The carrier of a parking crane has chains between its shafts. To draw them taut, a screw pushes each of eight flanged bearings along a slotted side plate. Design the small abutment that holds this screw.
- It is fixed to the flat outer face of the side plate, which is 15 mm thick.
- The screw is M12 x 60 and lies along the plate. It must meet the edge of the bearing's flange, which is 16 mm thick and lies on the plate.
- The abutment stands 2 mm behind the flange's edge when the bearing is at its start.
- A wheel's inner face passes 52 mm out from the plate.
- Chain pull on one screw: up to 13 kN.
- Needed: eight for each crane, 160 a year.

A block with one threaded hole and one bevelled edge is enough. It is cut by laser from 15 mm S355 plate, 25 x 40 mm, then bevelled, drilled and tapped M12.

The hole sits 11 mm above the side plate. The screw's tip then bears on the flange's 16 mm edge over almost its full width, and 5 mm of steel remain under the thread. The 15 mm thickness lies along the screw and gives it 1.25 diameters of thread.

At full chain pull the lug bends about its foot: 13,000 x 11 / (40 x 15² / 6) = 95 MPa. The 40 mm width keeps this low and gives the weld its length.

It rises 25 mm, about half of the room to the wheel. Parts this small cost mostly handling, so one size serves every shaft that slides. The lugs are welded on and painted with the carrier.

A plain foot would have no room for its weld on the bearing's side. That edge takes the tension, and a fillet of more than 2 mm there would hold the bearing off its start. So this 40 mm edge of the foot has a 3 mm bevel at 45°, which is welded full and ground flush. The bevel ends 2 mm from the thread, so the tap is run through again after welding. The other three edges get 4 mm fillets, which stay below the screw. With a lever of about 13 mm across the foot, the bevel's weld carries 13,000 x 11 / 13 = 11,000 N, or 11,000 / (40 x 3) = 92 MPa.

The part in CadQuery (millimetres):

```python
"""Jack lug. The origin lies on the screw's axis, at half the thickness; +X points away from the side plate, and the foot stands on it at x = -11. The bearing lies toward -Z."""

import cadquery as cq

JACK_SCREW = (12, 60)
JACK_LUG = (25, 40, 15)
JACK_RISE = 11
JACK_BEVEL = 3  # at 45°, for a weld that is ground flush: the bearing's flange starts only 2 mm away

high, w, thick = JACK_LUG

result = (
    cq.Workplane("XY")
    .box(high, w, thick)
    .translate((high / 2 - JACK_RISE, 0, 0))
    .faces("<X").edges("<Z").chamfer(JACK_BEVEL)  # the foot's edge toward the bearing
    .cut(cq.Workplane("XY").circle(JACK_SCREW[0] / 2).extrude(thick, both=True))
)
```
